A drone's camera module needs a case that tilts from 30° up to straight down between two gimbal arms whose inner faces are 65 mm apart, in front of a cross bar 38 mm behind the tilt axis. The module, 125 g, has a body 42 × 38 mm and a 32 mm lens barrel that reaches 52 mm ahead of the axis, and it comes fixed to a back plate of 63 × 46 mm, 2.5 mm thick, whose front face is 23 mm behind the axis, with screw holes on 53 × 34 mm. On one side, 31.5 mm from the middle, a tilt motor offers four M2 threads on a 16 mm circle, on the other a hollow journal ends in a disc 24 mm across and 2 mm thick; the case sees rain and up to 30 N in a hard landing, and 100 are needed a year.

The swing between the arms and the bar sets the outside. The case is 63 mm wide, 1 mm clear of each arm, and 58 mm high. Its rear edges are bevelled by 6 mm, so its corners swing at 33.6 mm. The back plate's edges swing at 34.3 mm and pass the bar with 3.7 mm to spare. Square corners on the case would leave 1 mm.

The motor's screws go in from inside, so the far wall has a 21 mm opening for the key. The journal's disc then closes it, bonded into a recess 2 mm deep where the wall is thickened to 4 mm.

A short conical hood, 45 mm across at its base, surrounds the barrel, which has a gap of 0.2 mm all round in its bore. The module slides in from behind, and four bosses take the back plate's screws.

Left open, the 0.2 mm gap round the barrel and the joint under the back plate would both lead rain to the module. Each is sealed with neutral silicone at assembly, a 2 mm bead round the barrel at the hood's mouth and a thin film under the plate, on the 2 mm rim and on the four bosses round their screw holes, which lie inside the rim; both are cut to take the module out. The module's own four screws pass through 2.4 mm holes in the plate, so the plate's designer is asked for a dab of silicone under each head.

Walls are 2 mm of sintered PA12. It is built with the lens bore upright, which keeps the bore round.

The model, in CadQuery:

```python
"""Camera housing."""

import math
import cadquery as cq

BOND = 0.2  # room for epoxy, on the diameter
PILOT_D, PILOT_L, SMALL_BOSS_D = 1.8, 7, 6  # for 2.2 thread-forming screws
CLEAR_M2 = 2.4
PUSH_GAP = 0.2  # round the barrel; a bead of silicone at the hood's mouth seals it
CAMERA_W, CAMERA_H, CAMERA_FRONT, CAMERA_BACK, CAMERA_BEVEL, CAMERA_WALL = 63, 58, -17, 23, 6, 2
HOOD_D, HOOD_TIP_D, HOOD_L = 45, 41, 10
BARREL_D = 32
LENS_FRONT_Y = -52
BACK_HOLES = (53, 34)
SMALL_MOTOR = (28, 12, 16, 2)
TRUNNION_DISC = (24, 2)
KEY_WAY_D = 21  # under the trunnion's disc, for the key that drives the tilt motor's screws
SIDES = (-1, 1)


def across_x(x):
    """Workplane at x: its own x is y, its own y is z."""
    return cq.Workplane("YZ", origin=(x, 0, 0))


def across_y(y):
    """Workplane at y: its own x is x, its own y is z, and it faces -y, the way the lens looks."""
    return cq.Workplane("XZ", origin=(0, y, 0))


def camera_block(inset=0.0):
    """The camera housing's block, drawn in by inset; the bevels let it tilt inside the yoke."""
    return (
        cq.Workplane("XY", origin=(0, (CAMERA_FRONT + CAMERA_BACK) / 2, 0))
        .box(CAMERA_W - 2 * inset, CAMERA_BACK - CAMERA_FRONT - 2 * inset, CAMERA_H - 2 * inset)
        .edges(">Y and |X")
        .chamfer(CAMERA_BEVEL - inset * (2 - math.sqrt(2)))
    )


BACK_SIZE = (CAMERA_W, CAMERA_H - 2 * CAMERA_BEVEL)

inner = CAMERA_W / 2 - CAMERA_WALL
back_opening = (
    across_y(CAMERA_BACK)
    .rect(BACK_SIZE[0] - 2 * CAMERA_WALL, BACK_SIZE[1] - 2 * CAMERA_WALL)
    .extrude(CAMERA_WALL + 1)
)
bosses = (
    across_y(CAMERA_BACK)
    .pushPoints([
        (sx * (BACK_HOLES[0] / 2 + SMALL_BOSS_D / 4), sz * BACK_HOLES[1] / 2)
        for sz in SIDES for sx in SIDES
    ])
    .slot2D(1.5 * SMALL_BOSS_D, SMALL_BOSS_D)
    .extrude(PILOT_L + CAMERA_WALL)
)
trunnion_pad = across_x(-inner).circle(TRUNNION_DISC[0] / 2 + CAMERA_WALL).extrude(TRUNNION_DISC[1])
room = camera_block(CAMERA_WALL).union(back_opening).cut(bosses).cut(trunnion_pad)

hood = (
    across_y(CAMERA_FRONT)
    .circle(HOOD_D / 2)
    .workplane(offset=HOOD_L)
    .circle(HOOD_TIP_D / 2)
    .loft()
)
housing = (
    camera_block()
    .faces("<Y").edges().fillet(1)
    .union(hood)
    .cut(room)
    .cut(across_y(0).circle(BARREL_D / 2 + PUSH_GAP).extrude(-LENS_FRONT_Y))
    .cut(across_y(CAMERA_BACK).rarray(*BACK_HOLES, 2, 2).circle(PILOT_D / 2).extrude(PILOT_L))
    .cut(across_x(0).polarArray(SMALL_MOTOR[2] / 2, 45, 360, 4).circle(CLEAR_M2 / 2).extrude(CAMERA_W / 2))
    # opposite the tilt motor: a way for the key, which the trunnion's disc then closes
    .cut(across_x(0).circle(KEY_WAY_D / 2).extrude(-CAMERA_W / 2))
    .cut(across_x(-CAMERA_W / 2).circle((TRUNNION_DISC[0] + BOND) / 2).extrude(TRUNNION_DISC[1]))
)

result = housing
```
